Twenty-one accordion keys turn on one 3 mm axle, which must be held along its length above a wooden rail. From the first lever, the levers follow every 9.75 mm; each is 2 mm thick with an 8 mm hub. A coil spring 3.1 mm long and 5.5 mm across sits 4.875 mm beyond each lever, and its tail presses on the rail 11 mm behind the axle. The rail's top is 2.75 mm below the axle's centre and runs from 6 to 20 mm behind it, and along it from 6 mm before the first lever to 10.9 mm past the last, with pilots for 2.2 mm screws 11 mm behind the axle at every second lever, starting with the first. Each key pulls the axle off the rail with up to 10 N. One is needed per instrument, 300 a year.

The axle needs support all along its length, or it would bow under 21 springs. A single leaf of 1.2 mm mild steel does this. It is laser-cut, curled 270° round the axle and zinc-plated. The curl's bore is 3.1 mm, and it closes over the side towards which the springs pull.

Slots divide the curl into narrow knuckles. Lever slots are 2.3 mm wide and reach 5 mm behind the axle, 1 mm past the hubs. Spring slots are 3.8 mm wide and reach 13 mm, so that each tail bears on the rail. The knuckles between them are 1.8 mm wide. The weakest place is at a screw hole, where 3.55 mm of width is left. A key's 10 N, 11 mm away, bends it to about 130 MPa. The keys between, which have no screw of their own, add to that, and the steel yields at 235 MPa, so the leaf is to be tested under all its springs.

Behind the slots, 7 mm of unbroken sheet ties the leaf together. Eleven 2.4 mm holes take the screws, one at every second lever, where the short lever slots leave room.

The part in CadQuery (millimetres):

```python
"""Treble carrier.

The axle lies on Z, with the middle lever at z = 0 and the first at z = -97.5.
X points away from the rail, and Y to the rear, where the rail lies.
"""

import math

import cadquery as cq

SMALL_CLEAR = 2.4
PIVOT_D = 3.1
HUB_D = 8
RAIL_TO = 20
CARRIER_T = 1.2
CARRIER_SCREW = 11
CURL = 270
LEVER_SLOT, SPRING_SLOT, CARRIER_END = (2.3, 5), (3.8, 13), 12  # slots: width, reach behind the axle
RAIL_TOP = PIVOT_D / 2 + CARRIER_T
PITCH = 19.5
OUTER_KEYS = 11
INNER_KEYS = 10
TAB_Z = PITCH / 4
BASS_PITCH = 21
BASS_KEYS = 4


def row(count, pitch):
    return [(i - (count - 1) / 2) * pitch for i in range(count)]


TREBLE_STATIONS = row(OUTER_KEYS + INNER_KEYS, PITCH / 2)
BASS_STATIONS = row(BASS_KEYS, BASS_PITCH)
CARRIERS = {"Treble": (TREBLE_STATIONS, TREBLE_STATIONS[::2]), "Bass": (BASS_STATIONS, BASS_STATIONS[::3]), "Air": ([0], [-6, 11])}


def span(name):
    """Middle and length of a carrier and its rail."""
    stations, screws = CARRIERS[name]
    first, last = screws[0], max(stations[-1] + TAB_Z, screws[-1])
    return (first + last) / 2, last - first + CARRIER_END


def carrier_slots(name):
    return [(z + aside, *slot) for z in CARRIERS[name][0] for aside, slot in ((0, LEVER_SLOT), (TAB_Z, SPRING_SLOT))]


def curl_point(radius, turn):
    """Point on the curl, turned from the plate about the axle."""
    angle = math.radians(180 + turn)
    return radius * math.cos(angle), radius * math.sin(angle)


name = "Treble"

middle, length = span(name)
bore = RAIL_TOP - CARRIER_T
carrier = (
    cq.Workplane("XY", origin=(0, 0, middle - length / 2))
    .moveTo(-RAIL_TOP, RAIL_TO)
    .lineTo(-RAIL_TOP, 0)
    .threePointArc(curl_point(RAIL_TOP, CURL / 2), curl_point(RAIL_TOP, CURL))
    .lineTo(*curl_point(bore, CURL))
    .threePointArc(curl_point(bore, CURL / 2), (-bore, 0))
    .lineTo(-bore, RAIL_TO)
    .close()
    .extrude(length)
)

openings = cq.Workplane("YZ")
for z, width, reach in carrier_slots(name):
    openings = openings.moveTo((reach - HUB_D) / 2, z).rect(reach + HUB_D, width)
openings = (
    openings.pushPoints([(CARRIER_SCREW, z) for z in CARRIERS[name][1]])
    .circle(SMALL_CLEAR / 2)
    .extrude(HUB_D, both=True)
)

result = carrier.cut(openings)
```
